If a tool coupling's main lock breaks, two of these bolts keep the tool on the robot, each loaded with 8 kN across its axis. Take the inner face of the bronze guide as zero. Outward, the guide, which holds an O-ring round the stem, and the block give a 12.1 hole up to 14.5, a gap to 27.5, and a second wall to 35; the tool's lug, 10 thick with a 13.5 eye, stands in the gap at 21. Inward lies a cylinder 33 deep, 29 in bore for the first 5 and 28 beyond, where 4.5 bar must draw the bolt back by 20, clear of the gap, against a spring of 18 outside diameter that reaches 135 N and stands in a 19 bore, 43 deep, in the cylinder's floor. Opening air enters 2.5 behind zero. The robot shop needs 600 a year.

Bending sizes the stem. Held in both walls, with the load midway on an 18.5 span, it sees 8,000 × 18.5 / 4 over 168 mm³, or 220 MPa. That is easy for 42CrMo4 turned from bar, hardened to 45 HRC, ground and nickel plated.

The stem is 11.96 and 34 long. Shot, it fills 5.5 of the outer wall and ends 1 short of the face; drawn back 20, its tip lies 0.5 behind the gap. A 1 mm chamfer helps it find the eye.

The piston is 27.8 across and 9 long, with one O-ring groove. The ring of area around the stem is 503 mm², which gives 226 N at 4.5 bar against 135 N. Between piston and stem an 18 collar, 4 long, stops on the guide and keeps the piston from closing the air inlet. A shallow pocket in the back centres the spring.

The model, in OpenSCAD:

```openscad
// Safety bolt. z = 0 is the back of the piston, and z runs outward to the tip;
// with the bolt shot, the guide's inner face is at z = 13.

$fn = 96;

FIT = 0.04;
PLAY = 0.1;
EDGE = 0.5;
BOLT_GROOVE = [23.6, 3.4];  // diameter, width
BOLT_BORE = 28;
BOLT_D = 12;
STEM_L = 34;
STEM_LEAD = 1;
COLLAR_D = 18;
COLLAR_L = 4;
BOLT_PISTON_L = 9;
BOLT_SPRING_SEAT = 19;
BOLT_POCKET = 5;
BOLT_L = BOLT_PISTON_L + COLLAR_L + STEM_L;

eps = 0.01;

rim = BOLT_BORE - 2 * PLAY;
stem = BOLT_D - FIT;

// A ring or groove, with its middle at z.
module band(d1, d2, z, width) {
    rotate_extrude()
        translate([d1 / 2, z - width / 2])
            square([(d2 - d1) / 2, width]);
}

// Half section of the turned piece: (r, z).
module body() {
    rotate_extrude()
        polygon([
            [0, 0],
            [rim / 2 - EDGE, 0],
            [rim / 2, EDGE],
            [rim / 2, BOLT_PISTON_L - EDGE],
            [rim / 2 - EDGE, BOLT_PISTON_L],
            [COLLAR_D / 2, BOLT_PISTON_L],
            [COLLAR_D / 2, BOLT_PISTON_L + COLLAR_L],
            [stem / 2, BOLT_PISTON_L + COLLAR_L],
            [stem / 2, BOLT_L - STEM_LEAD],
            [stem / 2 - STEM_LEAD, BOLT_L],
            [0, BOLT_L]
        ]);
}

module bolt() {
    difference() {
        body();
        band(BOLT_GROOVE[0], BOLT_BORE, BOLT_PISTON_L / 2, BOLT_GROOVE[1]);
        // spring pocket
        translate([0, 0, -eps])
            cylinder(d = BOLT_SPRING_SEAT, h = BOLT_POCKET + eps);
    }
}

bolt();
```
